- Holds the foot of a leaf spring flat on a copper finger, so that the spring bends from the foot's front end and not at its rivet holes.
- Foot: 16.5 × 15 mm, 1.52 mm thick. From its rear end, on the centre line, 3.1 mm holes at 4.5 and 12 mm.
- Ahead of the foot the spring curves up on this part's side, with a 6.1 mm inside radius.
- Load: up to 133 N lifting the spring off the finger, 31 mm ahead of the foot's front end.
- Rivets: steel, 3 × 14 mm, through 4.76 mm of copper, the foot and this part. At least 4.5 mm of shank must stand out for upsetting.
- Dry indoor air up to 50 °C.
- 20,000 a year.

The plate has to be stiff right up to the foot's front end, so it copies the foot's outline: 16.5 × 15 mm, with the two 3.1 mm holes 7.5 mm apart. The spring's curve starts at its front edge and clears it.

Thickness is the real choice. The weakest section is across the front hole, 11.9 mm wide. If the plate alone took the moment there, 2.66 mm would give 133 × 35.5 / (11.9 × 2.66² / 6) = 336 MPa. S355 yields at 355, and the foot shares the load. The rivets keep 5.06 mm of shank for the second head.

It is pierced and blanked from strip, then tumbled and zinc plated against rust. The narrowest web, from hole to end, is 2.95 mm, more than one thickness, so the punch does not tear it. Corners are rounded to 1.5 mm for the die.

The model, in FreeCAD:

```python
"""Clamp plate. Origin: centre of the face on the foot, whose rear end is at x = -8.25."""

import FreeCAD as App
import Part
from FreeCAD import Vector

finger_h = 15
foot_w = finger_h
clamp_t, clamp_r = 2.66, 1.5
rivet_hole_d = 3.1
rivet_edge, rivet_pitch = 4.5, 7.5
foot_l = 2 * rivet_edge + rivet_pitch

plate = Part.makeBox(foot_l, foot_w, clamp_t, Vector(-foot_l / 2, -foot_w / 2, 0))
corners = [
    e
    for e in plate.Edges
    if abs(e.Vertexes[0].X - e.Vertexes[1].X) < 1e-6
    and abs(e.Vertexes[0].Y - e.Vertexes[1].Y) < 1e-6
]
plate = plate.makeFillet(clamp_r, corners)

for x in (-rivet_pitch / 2, rivet_pitch / 2):
    hole = Part.makeCylinder(rivet_hole_d / 2, clamp_t + 2, Vector(x, 0, -1))
    plate = plate.cut(hole)

result = plate
Part.show(result)
```
